This is the turning output of a planetary gear in a wearable hip drive: it takes the planets' load to the leg's arm. Heights are from the arm's side of the output bearing.

- Output bearing: bore 30, inner ring 35.3 outside, from 0 to 5 mm. The arm presses on it from below, and both its faces must be clamped.
- Arm: six M3 screws on a circle of 20.
- Planets: three, 18.6 mm over the teeth, on hardened 4 mm pins on a circle of 24. With their washers they fill 6.0 to 13.4. The pins also enter the arm.
- A plate at 13.4 supports the pins' far ends. Its three M3 screws lie midway between the planets, at a radius of 13.2.
- Rotor shaft bearing: 11 outside, 5 long, from 1 to 6 mm. The sun gear lies above it.
- Fixed parts leave a circle of 38 mm.
- Torque: 16 N m. Yearly need: 6,000.

Each pin takes 16 N m / (3 x 12 mm) = 444 N. Held at one end it would lean under the planet, so three posts rise between the planets to carry the far plate.

The blank is turned from 7075-T6, 33 mm across. Both bearing seats are cut in one chucking, so the rotor runs true to the output. The 30 mm spigot is 4.9 mm long for a 5 mm bearing: the arm's screws therefore clamp the inner ring against the shoulder and not just metal on metal.

The planets' rooms are milled to 19.4 mm, 0.4 clear of the teeth all round. What remains forms the posts, with threads 7 mm deep for the plate.

The pins' holes are reamed to 3.98 mm for a press fit. All three are made in one set-up, within 0.02 mm of their place, because the same pins must also enter plate and arm.

The model, in FreeCAD:

```python
"""Carrier. Three posts stand between the planets and carry the cheek, so that each pin is held at both ends. The brief's height 0 is at z = 10.5 here."""

import math

import FreeCAD as App
import Part
from FreeCAD import Vector

PRESS = 0.02
MODULE = 0.4
SUN = 15
PLANET = 45
ORBIT = MODULE * (SUN + PLANET) / 2
PLANET_ANGLES = (90, 210, 330)
CROSS_BORE = 30
CROSS_Z = (10.5, 15.5)
NIP = 0.1  # the spigot is so much shorter than the output bearing, so that the arm's screws clamp its inner ring
GEAR_Z = (16.5, 23.9)
PLANET_PIN = 4
OUTPUT_PCD = 20
CHEEK_SCREW_R = 13.2
CHEEK_THREAD = 7
POST_BORE = 20
PLANET_ROOM = 19.4
SHAFT_Z = (11.5, 33.5)
ARM_HUB = 33


def polar(r, angle):
    return r * math.cos(math.radians(angle)), r * math.sin(math.radians(angle))


OUTPUT_SCREWS = [polar(OUTPUT_PCD / 2, a) for a in range(0, 360, 60)]
PLANET_PINS = [polar(ORBIT, a) for a in PLANET_ANGLES]
CHEEK_SCREWS = [polar(CHEEK_SCREW_R, a + 60) for a in PLANET_ANGLES]


def posts(places, d, z0, z1):
    return [Part.makeCylinder(d / 2, z1 - z0, Vector(x, y, z0)) for x, y in places]


def turned(*profile):
    """A round piece about Z through (diameter, z)."""
    points = [Vector(d / 2, 0, z) for d, z in profile]
    face = Part.Face(Part.makePolygon(points + points[:1]))
    return face.revolve(Vector(0, 0, 0), Vector(0, 0, 1), 360)


CARRIER = ((9, CROSS_Z[0] + NIP), (CROSS_BORE - 0.6, CROSS_Z[0] + NIP), (CROSS_BORE, CROSS_Z[0] + NIP + 0.3), (CROSS_BORE, CROSS_Z[1]), (ARM_HUB, CROSS_Z[1]), (ARM_HUB, GEAR_Z[1]),
           (POST_BORE, GEAR_Z[1]), (POST_BORE, GEAR_Z[0]), (11.6, GEAR_Z[0]), (11, GEAR_Z[0] - 0.3), (11, SHAFT_Z[0]), (9, SHAFT_Z[0]))  # seat of a 685 bearing

part = turned(*CARRIER)
part = part.cut(posts(PLANET_PINS, PLANET_ROOM, *GEAR_Z)).removeSplitter()
part = part.cut(posts(OUTPUT_SCREWS, 3, 0, GEAR_Z[0]) + posts(PLANET_PINS, PLANET_PIN - PRESS, 0, GEAR_Z[0]) + posts(CHEEK_SCREWS, 3, GEAR_Z[1] - CHEEK_THREAD, GEAR_Z[1]))

result = part.removeSplitter()
Part.show(result)
```
